- Insulates a motor's coils from the steel of one slot; the supply is 380 V.
- Datum: the motor's axis and the slot's centreline. The stack is 100 long.
- The slot lies between two teeth 15 wide, whose centrelines are 15° either side. Tooth tips end at radius 54; the mouth is 4 wide; the floor is square to each tooth at 72.5 along it. Corners are rounded 0.5.
- A wedge 12 wide and 1 thick is pushed in behind the mouth once the coils are wound.
- A moulded insulator 4 thick covers each end of the stack.
- Copper needs all the width it can get.
- Winding near 115 °C, then varnish. 36,000 a year.

The liner has to follow six faces of the slot and take up almost none of it. A 0.3 film does both: PPSU, class F, cut flat on a steel-rule die and folded hot over a form. A moulded trough would need thicker walls and cost copper.

It covers the floor and both flanks, then turns in behind the tooth tips and stops level with the mouth. The wedge laps over these lips, so no wire can find bare steel at the opening. The outer bends have a radius of 0.8, larger than the slot's 0.5, so the film lies against the walls and doesn't ride up on the corners.

At 105 long it stands 2.5 out of each end of the stack. That puts distance between wire and the sharp edge of the last sheet, and still stays within the 4 mm end insulator.

The part in CadQuery (millimetres):

```python
"""Slot liner. Lines one slot; its lips lie behind the tooth tips, where the wedge laps over them."""

import math
import cadquery as cq

STACK_L = 100
SLOTS, TOOTH_W, SLOT_MOUTH, TIP_R, YOKE_R = 12, 15, 4, 54, 72.5
HALF_SLOT = 180 / SLOTS
LINER_T = 0.3
LINER_R = 0.5
LINER_OVER = 2.5


def sin(degrees):
    return math.sin(math.radians(degrees))


def cos(degrees):
    return math.cos(math.radians(degrees))


def beside_tooth(along, across):
    """A point given along and across the tooth below a slot, in the frame of that slot (which lies on +x)."""
    return along * cos(HALF_SLOT) + across * sin(HALF_SLOT), -along * sin(HALF_SLOT) + across * cos(HALF_SLOT)


def liner_corners(inset=0):
    """The outside of a slot liner, or a line inset from it, from the end of one lip to the end of the other."""
    tip, flank, floor = TIP_R + inset, TOOTH_W / 2 + inset, YOKE_R - inset
    half = [(tip, -SLOT_MOUTH / 2), beside_tooth((tip - flank * sin(HALF_SLOT)) / cos(HALF_SLOT), flank), beside_tooth(floor, flank)]
    return [*half, (floor / cos(HALF_SLOT), 0), *[(x, -y) for x, y in half[::-1]]]


outside, inside = liner_corners(), liner_corners(LINER_T)
liner = (
    cq.Workplane("XY")
    .workplane(offset=-LINER_OVER)
    .polyline(outside + inside[::-1])
    .close()
    .extrude(STACK_L + 2 * LINER_OVER)
)
for corners, radius in ((inside, LINER_R), (outside, LINER_R + LINER_T)):
    liner = (
        liner.edges("|Z")
        .filter(lambda e: any(math.dist((e.Center().x, e.Center().y), p) < 0.01 for p in corners[1:-1]))
        .fillet(radius)
    )

result = liner
```
